We need a support for the hand throttle of a diesel mower. It stands on the chassis floor, a 3 mm steel sheet.

Heights count from the floor. The throttle's axis is at 329 mm and runs across the machine. Its housing is 66 mm in diameter, with a flat back and two M6 threads 36 mm apart, one above the other, centred on the axis. It sits on the support's right-hand face, and its screws come from the left. The chassis side stands 77 mm to the right of that face. A flat brace, 40 mm wide, comes across from it at a height of 146 mm.

With the lever upright, the knob's middle is 141 mm above the axis. Allow a hand force of 100 N fore and aft and 30 N sideways. Expect engine vibration and rain. Quantity: 300 a year.

A tall, lightly loaded post needs stiffness more than section, so I fold it from 3.04 mm DC01 sheet into an angle. The web is 48 mm deep and lies fore and aft, in line with the main hand force. The flange is 35 mm wide and stiffens the post sideways.

The flange ends 259 mm above the floor. From there up the web stands alone, 38 mm wide, and the knob is 211 mm higher. Fore and aft that gives 100 × 211 / 732 = 29 MPa. Sideways it gives 30 × 211 / 58.5 = 108 MPa, which the sheet bears, but a hard sideways blow on the knob would bend it.

Two 6.6 mm holes take the throttle's screws, and the top corners are rounded. The floor end is cut square for welding. Laser cutting and one fold make the whole piece, which is powder coated together with the chassis, after welding.

The model, in CadQuery:

```python
"""Throttle post. x runs to the right from the face that carries the throttle, y forward, z up; z = 0 lies 164 above the floor, which is at z = FLOOR."""

import cadquery as cq

SHEET = 3.04
BEND_R = 4  # inner radius
CLEAR = 6.6  # ISO 273 clearance hole, M6
TUB_DEPTH = 167
FLOOR = SHEET - TUB_DEPTH
THROTTLE = (335, 165)
POST_FLANGE_Z = 95  # top of the flange, 259 above the floor

y, z = THROTTLE
THROTTLE_SCREWS = [(y, z - 18), (y, z + 18)]

front = y + 28
outer_r = BEND_R + SHEET

# folded sheet
post = (
    cq.Workplane("XY", origin=(0, 0, FLOOR))
    .moveTo(-35, front)
    .lineTo(-outer_r, front)
    .tangentArcPoint((outer_r, -outer_r))
    .lineTo(0, y - 20)
    .lineTo(-SHEET, y - 20)
    .lineTo(-SHEET, front - outer_r)
    .tangentArcPoint((-BEND_R, BEND_R))
    .lineTo(-35, front - SHEET)
    .close()
    .extrude(z + 30 - FLOOR)
)

# side outline, with the flange stopping below the throttle
side = (
    cq.Workplane("YZ")
    .moveTo(y - 20, FLOOR)
    .lineTo(y + 29, FLOOR)
    .lineTo(y + 29, POST_FLANGE_Z)
    .lineTo(y + 18, POST_FLANGE_Z)
    .lineTo(y + 18, z + 28 - 15)
    .tangentArcPoint((-15, 15))
    .lineTo(y - 20 + 15, z + 28)
    .tangentArcPoint((-15, -15))
    .close()
    .extrude(50, both=True)
)
post = post.intersect(side)

# throttle screws
screws = cq.Workplane("YZ").pushPoints(THROTTLE_SCREWS).circle(CLEAR / 2).extrude(10, both=True)
post = post.cut(screws)

result = post
```
